- Insulates and guides the power contacts of a 200 V class servo motor, where the cable's plug goes in.
- Datum: centre of the outer sealing face; y points to the motor's rear, depth is below the face. All in mm.
- Seat in the aluminium frame: a well 17.1 x 12.5, R3, 2.6 deep, walls sloping 6°, with a 12.5 x 8 extension centred on (1.7, 4.4).
- Window in the well's floor: 10.6 x 8.6, R1.9, centred on (1.7, 3.6). Through it the wires pass into the frame, down to the wiring board; resin then fills it.
- Three 1.0 wires stand at x = 5.1, 1.7 and -1.7, y = 1.2. Each bends to run 5 rearward, its axis 2.8 deep.
- Earth stud at (-5.1, -1.2): 1.0 pin; its hexagon, 3.7 over corners, rises to 1.15 deep. The washer under it, 4.0 across, rises to 2.45 deep.
- A 2 mm steel pin at (6.35, -3.3) rises to 1.5 deep.
- Plug: needs a wall 15.4 x 8.4 outside, R2.2, 5 high, and must not enter reversed. It has slots for thin ribs midway between contacts, and a wider key slot at x = 3.4 on the front side.
- 100,000 a year.

Flame-retardant, glass-filled PBT suits 200 V next to bare metal, and at this volume the piece is injection-moulded in a two-part tool.

The plate follows the well with 0.15 mm of play for adhesive. Its front edge has a flat, 0.7 mm from the well's wall, so the gate mark can't foul the frame.

The shroud is 1.1 mm thick. Ribs 0.8 mm thick and 2.4 mm high stand between the contacts. Bare phase contacts are 2.4 mm apart; over a rib the surface path becomes 2.4 + 2 × 2.4 = 7.2 mm. The key is 2.2 mm wide, so a reversed plug offers it only a rib's slot, and stops.

From below, grooves 0.3 mm deep bed the bent wires. A 4.3 mm pocket clears the earth hexagon and its washer, and a 2.2 mm one clears the steel pin by 0.2 mm at its top. All of these open downward and need no slide.

The part in CadQuery (millimetres):

```python
"""Power socket."""

import math

import cadquery as cq

FLANGE_T = 5
MOULD_DRAFT = 1
LEAD_IN = 0.3
FRAME = 40.2
FRAME_L = 28.4
PIN_D = 2
BLOCK_W = 27.5
BLOCK_L = 19.2
BLOCK_TOP = 22.9
POWER_PAD_H = 0.25
WELL, WELL_R, WELL_DEPTH, WELL_DRAFT, WELL_PLAY = (17.1, 12.5), 3, 2.6, 6, 0.15
WELL_TONGUE, WELL_TONGUE_AT = (12.5, 8), (1.7, 4.4)  # its part over the wiring board
GATE_ROOM = 0.7  # a flat on the socket keeps its gate mark off the well's front wall; the gap is filled with adhesive, under the seal
POWER_SHROUD, SHROUD_R, SHROUD_WALL, SHROUD_H = (15.4, 8.4), 2.2, 1.1, 5
POWER_KEY = 2.2
POWER_PITCH = 3.4
POWER_STAGGER = 1.2
POWER_WIRE = 1
CRANK_R, CRANK_BED, POWER_PLAY = 1, 0.3, 0.1  # each phase contact is a crank of wire, sealed into its hole and its groove with adhesive
TAIL_GAP = 0.1  # its tail ends this far behind the wiring board
EARTH_POCKET = (4.3, 1.6)
BARRIER_T, BARRIER_H = 0.8, 2.4  # ribs between the contacts lengthen their creepage path
SHEETS = 34
SHEET_T = 0.5
STACK_FRONT = -8
STATOR_D = 36.06
KEYWAY, KEY_L, KEY_Z = (2.1, 0.5), 4, -20.5  # a pin through the frame clocks the core, by the groove in the back of its top pole
TERMINAL_LEVELS = (1.1, 3, 3.6)
RING_BOARD_T = 0.8
FRAME_Z = -FLANGE_T
STACK_L = SHEETS * SHEET_T
STACK_REAR = STACK_FRONT - STACK_L
RING_BOARD_Z = STACK_REAR - TERMINAL_LEVELS[2] - RING_BOARD_T
POWER_X, POWER_TOP = (BLOCK_W - FRAME) / 2, BLOCK_TOP + POWER_PAD_H
POWER_PINS = [((1.5 - k) * POWER_PITCH, POWER_STAGGER) for k in range(3)]  # U, V, W
EARTH_SPOT = (-1.5 * POWER_PITCH, -POWER_STAGGER)
SOCKET_Z = FRAME_Z + BLOCK_L / 2 - FRAME_L
KEY_SPOT, KEY_TIP = (-POWER_X, SOCKET_Z - KEY_Z), STATOR_D / 2 - KEYWAY[1] + 0.1 - POWER_TOP  # on the power socket's face, and under it


def pad(size, radius, grow=0):
    return (
        cq.Sketch()
        .rect(size[0] + 2 * grow, size[1] + 2 * grow)
        .vertices()
        .fillet(radius + grow)
    )


def drafted(outline, start, end, angle, at=(0, 0)):
    """The outline at height start, extruded to height end, its walls leaning in by the draft angle."""
    return (
        cq.Workplane("XY", origin=(at[0], at[1], start))
        .placeSketch(outline)
        .extrude(end - start, taper=angle)
    )


def shroud(size, key, key_at):
    """The wall round a socket's contacts, with a key on its front side."""
    return (
        drafted(pad(size, SHROUD_R), 0, SHROUD_H, MOULD_DRAFT)
        .faces(">Z")
        .edges()
        .chamfer(LEAD_IN)
        .cut(drafted(pad(size, SHROUD_R, -SHROUD_WALL), SHROUD_H, 0, MOULD_DRAFT))
        .union(drafted(pad((key, 1.6), 0.3), 0, SHROUD_H - 0.6, MOULD_DRAFT, (key_at, SHROUD_WALL - size[1] / 2 + 0.2)))
    )


def crank_groove():
    r, bed = POWER_WIRE / 2, CRANK_BED - WELL_DEPTH
    run, reach = bed - r, SOCKET_Z - RING_BOARD_Z + TAIL_GAP + r - POWER_STAGGER
    return (
        cq.Workplane("YZ")
        .polyline([
            (0, -WELL_DEPTH),
            (reach + r, -WELL_DEPTH),
            (reach + r, bed),
            (CRANK_R, bed),
            (r, run + CRANK_R),
            (0, run + CRANK_R),
        ])
        .close()
        .extrude(r + POWER_PLAY, both=True)
    )


# the plate in the well, with the flat for the gate mark on its front
front = GATE_ROOM - WELL[1] / 2
lean = WELL_DEPTH * math.tan(math.radians(WELL_DRAFT))
gate_flat = (
    cq.Workplane("YZ")
    .polyline([(front, 0), (front + lean, -WELL_DEPTH), (-WELL[1], -WELL_DEPTH), (-WELL[1], 0)])
    .close()
    .extrude(WELL[0], both=True)
)
socket = (
    drafted(pad(WELL, WELL_R, -WELL_PLAY), 0, -WELL_DEPTH, WELL_DRAFT)
    .union(drafted(pad(WELL_TONGUE, SHROUD_R, -WELL_PLAY), 0, -WELL_DEPTH, WELL_DRAFT, WELL_TONGUE_AT))
    .cut(gate_flat)
    .union(shroud(POWER_SHROUD, POWER_KEY, POWER_PITCH))
)
for k in (-1, 0, 1):
    barrier = pad((BARRIER_T, POWER_SHROUD[1] - SHROUD_WALL), 0.2)
    socket = socket.union(drafted(barrier, 0, BARRIER_H, MOULD_DRAFT, (k * POWER_PITCH, 0)))

pin_holes = (
    cq.Workplane("XY", origin=(0, 0, -WELL_DEPTH))
    .pushPoints(POWER_PINS)
    .circle((POWER_WIRE + POWER_PLAY) / 2)
    .extrude(WELL_DEPTH)
)
socket = socket.cut(pin_holes)
for x, y in POWER_PINS:
    socket = socket.cut(crank_groove().translate((x, y, 0)))

# from below: room for the earth contact's hexagon and for the key pin
below = cq.Plane(origin=(*EARTH_SPOT, -WELL_DEPTH), xDir=(1, 0, 0), normal=(0, 0, -1))
key_hole = (
    cq.Workplane("XY", origin=(*KEY_SPOT, -WELL_DEPTH))
    .circle(PIN_D / 2 + 0.1)
    .extrude(WELL_DEPTH + KEY_TIP + KEY_L + 0.2)
)
socket = (
    socket.copyWorkplane(cq.Workplane(below))
    .pushPoints([(0, 0)])
    .cboreHole(POWER_WIRE + 0.2, EARTH_POCKET[0], EARTH_POCKET[1], WELL_DEPTH)
    .cut(key_hole)
)

result = socket
```
